- Job: ties together the two lengthwise rails of a small walking robot and carries what lies on them. Two are needed a year, both alike.
- Datum: the midpoint between the rail axes, at their height.
- Rails: 4 mm rods at 24.5 mm left and right. The bar must slide along them and then lock at any place.
- Circuit board: stands on two posts with M3 studs 6 mm long, 18.5 mm left and right. Their seats are 8 mm above the datum.
- Battery, on one bar: 29 mm wide, its lengthwise edges rounded to 2.5 mm, its underside level with the datum. It slides in lengthwise and must not shift sideways.
- Switch panel, on the other bar: 24 mm wide, at the same level, with M3 screws 7 mm left and right.
- Load: a share of the 118 g battery and the boards, doubled when a foot lands hard.
- Indoors, dry.

The loads are a few newtons, so the connections set the shape. I mill the bar from acetal, 10 mm thick, which gives each rail a long enough seat to stand square. The seats are 4.1 mm holes for 4 mm rods, so the bar slides freely. An M3 set screw from above locks each one.

The posts need seats 8 mm above the rails while the battery lies level with them. That gives two raised ears with a cradle between. The cradle is 30 mm wide and leaves the battery 0.5 mm on each side. Its corners have a 2.5 mm radius, which a 4 mm cutter can mill.

The post threads go 7.5 mm deep for 6 mm studs. Two more M3 threads run through the 7 mm cradle floor for the panel. Both bars get all the holes, so one program makes either. The lower outer corners are cut off by 4 mm, which still leaves over 4 mm outside and below each rail.

The model, in build123d:

```python
"""Cross bar. x runs across, y up and z to the rear, from the middle of the thickness.
The brief's datum, midway between the rail axes, is at x = 0, y = 83."""

from collections import namedtuple
from math import dist, radians, tan
from build123d import *

PITCHES = {2: 0.4, 2.5: 0.45, 3: 0.5}
ROD_HOLE = 4.1
LEAD_IN = 0.3
ROD_SOCKET, ROD_SEAT = 7, 0.27  # for blind seats only; this bar's rail seats go right through
RAIL_X = 24.5
RAIL_Z = 83
BAR_T, BAR_HALF, BAR_TOP, BAR_UNDER, BAR_CHAMFER = 10, 31, 91, 76, 4
CRADLE_HALF, CRADLE_Z, CRADLE_R = 15, 83, 2.5  # for the battery
ARCH_R = 3
PANEL_SCREW_X = 7
STACK_X = 18.5
STUD_THREAD = 6


def both(x, *rest):
    return [(x, *rest), (-x, *rest)]


Bore = namedtuple("Bore", "at along d depth kind through lead_in", defaults=["drill", False, LEAD_IN])


def bore_cutters(bores):
    """The room of each hole, with the drill's point and, on rod and pin seats, a lead-in."""
    cutters = []
    for bore in bores:
        r = bore.d / 2
        mouth = [(r + bore.lead_in, 0), (r, bore.lead_in)] if bore.kind in ("seat", "ream") else [(r, 0)]
        core = r - PITCHES[bore.d] / 2 if bore.kind == "tap" else r
        run_out = [(core, bore.depth), (core, bore.depth + 1.5)] if bore.kind == "tap" else []
        tip = (run_out[-1][1] if run_out else bore.depth) + core / tan(radians(59))
        outline = Wire.make_polygon([(x, 0, z) for x, z in [(0, 0), *mouth, (r, bore.depth), *run_out, (0, tip)]])
        cutters.append(Plane(bore.at, z_dir=bore.along) * Solid.revolve(Face(outline), 360, Axis.Z))
    return cutters


def rod_seat(x, z, blind=False):
    """A rod comes in from the rear; a bar lies with its thickness along z and its top toward +y."""
    return Bore((x, z, BAR_T / 2), (0, 0, -1), ROD_HOLE, ROD_SOCKET - ROD_SEAT if blind else BAR_T, "seat")


def bar_bores(front=False):
    """Rail seats, their set screws and the board posts."""
    bores = [rod_seat(*at, blind=front) for at in both(RAIL_X, RAIL_Z)]
    bores += [Bore(at, (0, -1, 0), 3, BAR_TOP - RAIL_Z - 0.8, "tap") for at in both(RAIL_X, BAR_TOP, 0)]
    return bores + [Bore(at, (0, -1, 0), 3, STUD_THREAD + 1.5, "tap") for at in both(STACK_X, BAR_TOP, 0) if not front]


CROSS_BAR_BORES = bar_bores() + [Bore(at, (0, -1, 0), 3, CRADLE_Z - BAR_UNDER, "tap", True) for at in both(PANEL_SCREW_X, CRADLE_Z, 0)]


def corners_at(sketch, points):
    return [v for v in sketch.vertices() if any(dist((v.X, v.Y), p) < 1e-3 for p in points)]


lower_half = [(BAR_HALF - BAR_CHAMFER, BAR_UNDER)]
bores = CROSS_BAR_BORES
inner_corners = ()

half = [*lower_half, (BAR_HALF, BAR_UNDER + BAR_CHAMFER), (BAR_HALF, BAR_TOP), (CRADLE_HALF, BAR_TOP), (CRADLE_HALF, CRADLE_Z)]
with BuildPart() as part:
    with BuildSketch() as face:
        Polygon(*half, *[(-x, y) for x, y in reversed(half)], align=None)
        fillet(corners_at(face, both(CRADLE_HALF, CRADLE_Z)), CRADLE_R)
        fillet(corners_at(face, both(BAR_HALF, BAR_TOP)), 1)
        for corner in inner_corners:
            fillet(corners_at(face, both(*corner)), ARCH_R)
    extrude(amount=BAR_T / 2, both=True)
    add(bore_cutters(bores), mode=Mode.SUBTRACT)

result = part.part
```
